Design the mount that joins a small gear motor to the deck of a robot car.
- The gearbox has a flat side face with two 3.2 mm holes, one above the other, 17.5 mm apart. Their midpoint is 12.5 mm above the deck. M3 bolts pass right through gearbox and mount.
- The deck is a 4 mm plastic sheet. M3 × 10 screws come up through it from below, 9 mm apart, in a row parallel to the gearbox face, 2.5 mm inboard of it and centred on the bolt line.
- The wheel pushes up with as much as 10 N, 39.4 mm outboard of the mount's middle and 20.6 mm from the bolt line, away from the motor. The gearbox doesn't touch the deck, so the mount carries all of it.
- A hook on the gearbox begins 7.2 mm from the bolt line, toward the motor.
- Pupils take the joint apart and rebuild it each year.
- 20,000 a year.

The wheel tries to tip the mount inward over its inner bottom edge. With a 5 mm thick foot, the two deck screws must hold (10 × 39.4 + 10 × 2.5) / 2.5 = 168 N, or 84 N each. The wheel also stands 20.6 mm to one side of the bolt line, which can add 10 × 20.6 / 9 = 23 N to the screw nearer to it, so that one may have to hold 107 N. Threads cut in plastic would wear out after a few rebuilds, so the block is aluminium.

A length of 5 × 14 mm flat bar gives the whole form: saw it to 25 mm, face the foot, drill and tap. The 14 mm width puts 1 mm of metal outside each M3 thread and stays 0.2 mm short of the hook. That is little, but the bolts have 0.25 mm of play each way, so the block can be set clear of it. The height leaves 2.1 mm beyond each bolt hole.

The screws reach 6 mm into the block, so the thread is 7.5 mm deep in a hole drilled 10 mm. The lower bolt passes between the two tapped holes with 1.35 mm of wall on each side. The bolt holes are 3.3 mm and plain, since the bolts take nuts.

The model, in build123d:

```python
"""Motor block."""

import math
from build123d import *

DECK_T = 4
LOWER_Z = 17
LOWER_TOP = LOWER_Z + DECK_T
M3 = 3
M3_CORE = 2.5
M3_CLEAR = 3.3
TYRE_R = 33.5
AXLE_Z = TYRE_R
BOLT_PITCH = 17.5
BLOCK_T, BLOCK_W, BLOCK_H = 5, 14, 25
BLOCK_TAP_PITCH, BLOCK_THREAD, BLOCK_DRILLED = 9, 7.5, 10
BLOCK_BOLTS = [AXLE_Z - LOWER_TOP + s * BOLT_PITCH / 2 for s in (-1, 1)]
DRAFT = 1
CUT = Mode.SUBTRACT
UP = (Align.CENTER, Align.CENTER, Align.MIN)


def rod(d, x, y, z, mode=Mode.ADD):
    """A cylinder along the one axis that is given as a span."""
    k = [isinstance(v, tuple) for v in (x, y, z)].index(True)
    start, end = (x, y, z)[k]
    with Locations(tuple((start + end) / 2 if i == k else v for i, v in enumerate((x, y, z)))):
        Cylinder(d / 2, abs(end - start), rotation=[(0, 90, 0), (90, 0, 0), (0, 0, 0)][k], mode=mode)


def outline(points, plane=Plane.XY):
    with BuildSketch(plane) as sketch:
        with BuildLine():
            Polyline(*points, close=True)
        make_face()
    return sketch.sketch


def turned(profile, x=0, y=0, mode=Mode.ADD):
    """Revolves (radius, z) points about an upright axis."""
    revolve(outline(profile, Plane((x, y, 0), (1, 0, 0), (0, -1, 0))), Axis((x, y, 0), (0, 0, 1)), mode=mode)


def row(count, pitch):
    return [(k - (count - 1) / 2) * pitch for k in range(count)]


def lean(height, angle=DRAFT):
    return height * math.tan(math.radians(angle))


def drill_point(depth):
    """An M3 hole tapped from z = 0: the thread at its major diameter, then the core hole and the drill's point."""
    thread, drilled = depth
    return [(0, 0), (M3 / 2, 0), (M3 / 2, thread), (M3_CORE / 2, thread), (M3_CORE / 2, drilled), (0, drilled + lean(M3_CORE / 2, 31))]


with BuildPart() as bar:
    Box(BLOCK_T, BLOCK_W, BLOCK_H, align=UP)
    for z in BLOCK_BOLTS:
        rod(M3_CLEAR, (-BLOCK_T, BLOCK_T), 0, z, CUT)
    for y in row(2, BLOCK_TAP_PITCH):
        turned(drill_point((BLOCK_THREAD, BLOCK_DRILLED)), 0, y, CUT)

result = bar.part
```
